- Joins the front and rear leg at one end of a sideboard's base, about halfway up the legs.
- The legs are 30 mm thick, with 365 mm between their facing sides. At this height they are 45 mm wide and lean sideways.
- Each leg may be recessed by up to 15 mm, with a router that leaves 3 mm corners. Behind the recess, 9 mm of leg remains under the head of a 4 x 35 mm screw.
- Load: a shove with the feet caught bends each joint with about 7 Nm.
- In plain sight, beside walnut furniture, and touched when the floor is cleaned.
- 600 a year.

Butted between the legs, this bar would hang on one screw at each end and could rock. I make it 395 mm long instead, so that 15 mm of each end is buried in a leg and bears on wood all round.

It is walnut, 22 mm wide and 25 high, which fits within the leg's 45 mm with wood left on both sides. The bending stress is only 7,000 / (22 × 25² / 6) = 3 MPa, so the leg's width sets the section, not strength.

All four long edges are rounded to 3 mm. That is the radius the router leaves in the recess, so the ends go in without squaring any corners, and the edges are kind to hands. A 2.8 mm pilot in each end, 26.5 mm deep, takes the screw that draws the joint tight while the glue sets.

CAD program (CadQuery, mm):

```python
"""Stretcher."""

import cadquery as cq

HOLE_ROOM = 1
LEG_SCREW = (4, 35, 2.8, 4.5)
FRAME_Y = (-205, 190)  # middle of each frame's thickness: the front one stands well forward, against tipping
LEG_T = 30
STRETCHER_W = 22
STRETCHER_H = 25
STRETCHER_R, HOUSING, PLUG_L = 3, 15, 6  # the stretcher is housed in the leg and screwed under the plug
SPAN = FRAME_Y[1] - FRAME_Y[0]
STRETCHER_L = SPAN - LEG_T + 2 * HOUSING
LEG_WALL = LEG_T - HOUSING - PLUG_L


def pilot(screw, through):
    """Diameter and depth of the pilot hole for a screw that passes through so much first."""
    return screw[2], screw[1] - through + HOLE_ROOM / 2


stretcher = (
    cq.Workplane("XY")
    .box(STRETCHER_W, STRETCHER_L, STRETCHER_H)
    .edges("|Y")
    .fillet(STRETCHER_R)
)
for end in ("<Y", ">Y"):
    stretcher = stretcher.faces(end).workplane(origin=(0, 0, 0)).hole(*pilot(LEG_SCREW, LEG_WALL))

result = stretcher
```
